Our motor's holding brake squeezes one rotating disc between two flat steel plates with 612 N of spring force. It must hold 12.7 N m, even when the friction has dropped well below its value when new. That disc is yours.

It slides along a steel hub, 34 mm square with its corners turned to 42, and turns with it at up to 3,000 rpm when released. The plates offer flat faces from 56 to 106 across. Three pins, 7 mm thick, stand on a 95 circle round the disc and mustn't be touched in running.

At assembly the disc lies loose between those pins, and the hub has to find its way in. The hub's end tapers by 1.5 mm a side. The released gap is only 0.2 mm, so thickness matters; the pins' length will suit yours. 8,000 a year.

Torque comes from radius, so the lining goes as far out as the pins allow. They leave 88 mm; I take 86.5, which runs 0.75 clear. Raised rims from about 73.4 outward put the mean radius at 40 mm. 12.7 N m then needs a friction of 12.7 / (2 × 612 × 0.040) = 0.26, and a phenolic lining compound starts at about 0.4.

I press the whole disc from that compound, parted at its middle plane. The web is 4 mm and the rims 5, so only the rims touch. They are moulded 0.3 proud on each side and faced to thickness, because moulding alone won't hold a 0.2 gap.

The square hole has 0.2 of play to slide. Loose, the disc can drop 1.5 mm off centre; the hub's taper and a 0.5 chamfer on the hole catch it.

The part in build123d (millimetres):

```python
"""Friction disc."""

from build123d import *

LEAD_IN = 0.5
FLANGE = 130
SWING = 2 * FLANGE  # beyond every corner
DISC_T = 5
DISC_D, LINING_ID, DISC_WEB_T, DISC_PLAY = 86.5, 73.5, 4, 0.2  # the disc runs clear of the spacers; off its hub, they keep it within reach of the hub's taper
LINING_STOCK = 0.3  # faced off after moulding, since the disc's thickness sets the air gap
HUB_FLATS = 34
HUB_D = 42


def half_section(corners):
    """The sketch to revolve about z, from (diameter, z) corners."""
    with BuildSketch(Plane.XZ) as section:
        Polygon(*[(d / 2, z) for d, z in corners], align=None)
    return section.sketch


def hub_outline(play=0.0):
    with BuildSketch() as outline:
        Rectangle(HUB_FLATS + play, HUB_FLATS + play, rotation=45)
        Circle((HUB_D + 3 * play) / 2, mode=Mode.INTERSECT)
    return outline.sketch


def mould_friction_disc():
    """z = 0 is its middle plane."""
    rim, web = DISC_T / 2 + LINING_STOCK, DISC_WEB_T / 2
    half = [(0, web), (LINING_ID - 2, web), (LINING_ID + 1, rim), (DISC_D - 0.4, rim)]
    with BuildPart() as moulding:
        revolve(half_section(half + [(DISC_D, 0)] + [(d, -z) for d, z in half[::-1]]), Axis.Z)
        extrude(hub_outline(DISC_PLAY), amount=DISC_T, both=True, mode=Mode.SUBTRACT)
        chamfer(moulding.edges(Select.LAST).filter_by(Axis.Z, reverse=True), LEAD_IN)
    return moulding.part


with BuildPart() as friction:
    add(mould_friction_disc())
    Box(SWING, SWING, DISC_T, mode=Mode.INTERSECT)

result = friction.part
```
